- One of two lugs that hold a loading ramp's hinge bolt to a deck. Friction linings in the hinge keep the ramp raised. This lug must pass the springs' force on to them and follow as they wear.
- Datum: hinge axis; x forward, z up.
- Deck: top at z = 6, edge at x = 14. At x = 29 a fixed bush stands on it, 10 mm across and 5.2 mm high under an 18 mm flange.
- An M8 bolt runs along the axis. On one side lies a lining 22 mm across, on the other disc springs of 20 mm that press with 2,080 N.
- Travel along the axis: 2 mm each way.
- Wheels roll over it; the ramp's surface passes at z = 11.
- A wheel right above puts 555 N on the axis.
- 400 a year, in sand and salt water.

The lug must slide along the bolt yet stay down on the deck. Its leaf has a slot 10.2 mm wide round the bush, 4 mm longer than it is wide, which gives the 2 mm each way. The leaf is 5 mm thick, so the bush's flange holds it with 0.2 mm of play and never grips it.

The barrel is 22 mm across, the same as the lining, so the whole lining is pressed. Its 8.2 mm bore slides on the bolt. Leaf and barrel both end at z = 11, level with the ramp, so a wheel meets no step between them.

The section is the same along the axis, so the lug is a 25 mm length of extruded 6061, with only the slot milled. The leaf overhangs the deck's edge by 14 mm: 555 × 14 / 104 = 75 MPa, well below the alloy's yield of about 275 MPa.

The model, in build123d:

```python
"""Floating lug. The origin is on the hinge axis and z is up, but x runs rearward, against the brief's: the deck and its bush lie toward -x."""

from build123d import *

CLEAR = {3: 3.4, 4: 4.5, 5: 5.5, 6: 6.6, 8: 9, 10: 11, 12: 13}  # ISO 273 clearance holes
DECK_Z = 104
HINGE_Z = 98
HINGE_BORE = 8.2
BARREL_D = 22
LEAF_T = 5
LEAF_L = 38
LEAF_HOLE = 29
LUG_W = 25
LUG_LEAF_Z = DECK_Z - HINGE_Z
LUG_FLOAT = 2
LUG_BUSH_D = 10
LUG_BUSH_PLAY = 0.2


def hinge_section(leaf_z):
    """A barrel with a leaf toward -x, whose underside lies that far above the axis."""
    with BuildSketch() as section:
        Circle(BARREL_D / 2)
        with Locations((0, leaf_z)):
            Rectangle(LEAF_L, LEAF_T, align=(Align.MAX, Align.MIN))
    return section.face()


def hinge_leaf(leaf_z, width, d, holes):
    with BuildPart() as leaf:
        with BuildSketch(Plane.XZ):
            add(hinge_section(leaf_z))
            Circle(HINGE_BORE / 2, mode=Mode.SUBTRACT)
        extrude(amount=width / 2, both=True)
        with Locations([(-LEAF_HOLE, y) for y in holes]):
            Hole(CLEAR[d] / 2)
    return leaf.part


with BuildPart() as lug:
    add(hinge_leaf(LUG_LEAF_Z, LUG_W, 6, [0]))
    with BuildSketch(Plane.XY.offset(LUG_LEAF_Z)):
        with Locations((-LEAF_HOLE, 0)):
            SlotCenterToCenter(2 * LUG_FLOAT, LUG_BUSH_D + LUG_BUSH_PLAY, rotation=90)
    extrude(amount=LEAF_T, mode=Mode.SUBTRACT)

result = lug.part
```
